Behind the conveyor of a welding cell, the base needs a closed top that carries a fume filter and the rear feet of a gantry. Take the middle of the rear edge as origin, with y measured forward, in mm.

- Area to cover: 2,400 wide, 750 deep. It is welded to 60 wide tubes at x ±250, ±970 and ±1,170, and to one along the rear edge, y 0 to 60.
- Gantry feet at (±1,050, 270), about 1.3 kN each, on steel pads 180 x 116 x 15 that are welded on top of the plate and tapped M12; the screws' tips may reach into the plate, on 144 x 80.
- Filter, 24 kg: M5 screws at x −182 and 302, y 110 and 430.
- Cabin: M8 screws at x ±700 and ±900, y 90, with nuts below.
- Door sill and catches: M4 screws at x −575, −515, −30, 30 and 450, y 42.
- One 76 mm entry for fibre and cooling water at (820, 170).

Each gantry foot stands over the 140 mm gap between two tubes, on a pad that laps the inner tube by 40 mm and ends at the edge of the outer one, so its 1.3 kN goes almost straight into the frame. The sheet itself mainly closes the base and holds screws.

It is laser cut from 5 mm S235. That thickness gives the filter's M5 screws six turns and the sill's M4 screws seven, so both are tapped in the plate and need no nuts. The M4 screws stand over the rear tube, which leaves them no more than the plate's 5 mm. The cabin's M8 holes are plain 9 mm. The holes under the gantry feet are 13.5 mm, because the M12 screws hold in the pads and only need room for their tips. The inner two under each foot stand over the tube at x ±970, so no tip may go deeper than the plate.

The 76 mm entry is a plain round hole for a snap-in grommet, and its edge stays clear of the tube at x 970.

The plate has no folds; the tubes below stiffen it. Tapping is done in a jig, and powder coating follows.

CAD program (CadQuery, mm):

```python
"""Rear deck. x runs to the right as seen from the front. y runs to the rear, with the rear edge at 2150, so the brief's y is 2150 less the y here. The underside is z = 0."""

import cadquery as cq

BOTH = (-1, 1)


def span(size, middle=0):
    return middle - size / 2, middle + size / 2


def grid(xs, ys):
    return [(x, y) for x in xs for y in ys]


def shifted(points, dx, dy):
    return [(x + dx, y + dy) for x, y in points]


CLEAR = {3: 3.4, 4: 4.5, 5: 5.5, 6: 6.6, 8: 9, 10: 11, 12: 13.5}
CELL_W, CELL_D = 2400, 2150
DECK_T = 5
DECK_SEAM = 1400  # this plate's front edge; a second plate goes on from here, so that each fits the cutting laser's table
STAND_X = 1050
LEG_Y = (210, 1880)
STAND_BOLTS = grid(span(144), span(80))
FIBRE_BEND = 200
FIBRE_LOOP_Y = 1980
OPENING_W = 1200
BAR = 40
JAMB_X = (OPENING_W + BAR) / 2
CLEAT_X = (-900, -700, 700, 900)
CLEAT_BOLT_Y = 90
REBATE_SCREW = (-450, 42)
CATCH_X, CATCH_SCREWS = (0, 545), grid(span(60), [42])
SILL_SCREWS = [REBATE_SCREW] + [point for x in CATCH_X for point in shifted(CATCH_SCREWS, x, 0)]
FILTER_AT, FILTER = (60, 1880), (460, 400, 340)


def case_feet(at, size):
    return shifted(grid(span(size[0] + 24), span(size[1] - 80)), *at)


REAR_WAY = (JAMB_X + FIBRE_BEND, FIBRE_LOOP_Y)
WAY_D = 76

deck = (
    cq.Workplane("XY", origin=(0, DECK_SEAM, 0))
    .box(CELL_W, CELL_D - DECK_SEAM, DECK_T, centered=(True, False, False))
    .faces(">Z")
    .workplane(origin=(0, 0, 0))
    .pushPoints(grid(CLEAT_X, [CELL_D - CLEAT_BOLT_Y]))
    .hole(CLEAR[8])
    .pushPoints(case_feet(FILTER_AT, FILTER))
    .hole(5)
    .pushPoints([point for side in BOTH for point in shifted(STAND_BOLTS, side * STAND_X, LEG_Y[1])])
    .hole(CLEAR[12])
    .pushPoints([(-x, CELL_D - y) for x, y in SILL_SCREWS])
    .hole(4)
    .pushPoints([REAR_WAY])
    .hole(WAY_D)
)

result = deck
```
